- Holds the free end of an open GT2 belt, 6 wide with a 0.6 back, and lets it be tightened toward a clamp that holds the other end.
- Datum: middle of the belt's toothed face at the clamp's end; x across, y away from the clamp, z up, teeth down.
- An M3 screw comes through the clamp at z = 4.9, reaching y = 15. A 2.4 thick lock nut on the clamp's end needs a spanner.
- The clamp's top is flat at z = 8.6. On two of the four sliders the heads of its screws stand on it, from x = -5.7 outward.
- Take-up wanted: at least 3 mm.
- Belt pull: 15 N standing, 45 N at worst.
- Room: x -8 to 4.2, z -11 to 14.8, and a pulley at y = 34.
- It rides on a fast slider, so keep it light.
- 1,200 a year.

A belt end holds best by its teeth. The anchor has a slot with six tooth grooves, open at one side, so the belt is pushed in sideways. At 45 N each tooth carries 7.5 N.

I print it nearly solid in ABS with the slot opening upward, so that the grooves need no support. The block is 14 mm long and starts 6 mm from the clamp. The lock nut takes 2.4 mm of that gap and leaves 3.6 mm of take-up. A hexagonal pocket holds the pulling nut against 5.4 mm of material.

The screw would turn the anchor with it. A tongue therefore reaches over and lies on the clamp's top. It also takes the tilt, because the belt pulls 4.9 mm below the screw. The tongue is arched over the gap, so a spanner still gets to the lock nut. It must be a thin one: the gap is down to 3 mm at the take-up wanted and to 2.4 mm at the full 3.6 mm, and the arch is 6.1 mm above the screw's axis. That asks for a 5.5 mm spanner at most 2.4 mm thick and 12 mm across its head.

The model, in build123d:

```python
"""Belt anchor. Takes the belt's other end in a toothed slot; a screw draws it up to 3.6 toward the clamp, and a second nut locks the screw. Here y = 0 is the anchor's face toward the clamp, 6 beyond the brief's datum"""

from build123d import *

BELT_PITCH = 2
BELT_T = 0.6
CLAMP_T = 8.6
TENSION_Z = 4.9
TAKE_UP = 6
ANCHOR_L = 14
ANCHOR_NUT = 5.4
TONGUE_L = 13
TONGUE_T = 2.4
M3_CLEAR = 3.4
Y = Vector(0, 1, 0)
ADD = Mode.ADD
CUT = Mode.SUBTRACT
BASE = (Align.CENTER, Align.CENTER, Align.MIN)


def post(d, at, way, length, mode=ADD):
    with Locations(Plane(at, z_dir=way)):
        Cylinder(d / 2, length, align=BASE, mode=mode)


def bore(d, at, way, length):
    post(d, at, way, length, CUT)


def patch(us, vs, mode=ADD, radius=0):
    with Locations((sum(us) / 2, sum(vs) / 2)):
        w, h = abs(us[1] - us[0]), abs(vs[1] - vs[0])
        RectangleRounded(w, h, radius, mode=mode) if radius else Rectangle(w, h, mode=mode)


def about(middle, half):
    return (middle - half, middle + half)


def across_y(y):
    """Sketch plane with x and z as its axes."""
    return Plane.XZ.offset(-y)


def across_x(x):
    """Sketch plane with y and z as its axes."""
    return Plane.YZ.offset(x)


with BuildPart() as anchor:
    with BuildSketch(across_x(-5.4)):
        patch((0, ANCHOR_L), (-3.6, CLAMP_T + TONGUE_T))
    extrude(amount=9.2)
    with BuildSketch(across_x(-5.4)):  # a tongue lies on the clamp, so that the anchor cannot turn with the screw
        patch((-TONGUE_L, 2 * TONGUE_T), (CLAMP_T, CLAMP_T + 2 * TONGUE_T))
        patch((-TAKE_UP - 1, 0), (CLAMP_T, CLAMP_T + TONGUE_T), CUT)  # it bridges the spanner on the lock nut
    extrude(amount=8)
    with BuildSketch(across_x(-3.2)):
        patch((0, ANCHOR_L), (0, BELT_T + 0.2))
        for k in range(1, ANCHOR_L // BELT_PITCH):
            patch(about(k * BELT_PITCH, 0.65), (-0.8, 0))
    extrude(amount=7, mode=CUT)
    bore(M3_CLEAR, (0, 0, TENSION_Z), Y, ANCHOR_L)
    with BuildSketch(across_y(ANCHOR_L)):
        with Locations((0, TENSION_Z)):
            RegularPolygon(2.85, 6, major_radius=False)
    extrude(amount=ANCHOR_L - ANCHOR_NUT, mode=CUT)

result = anchor.part
```
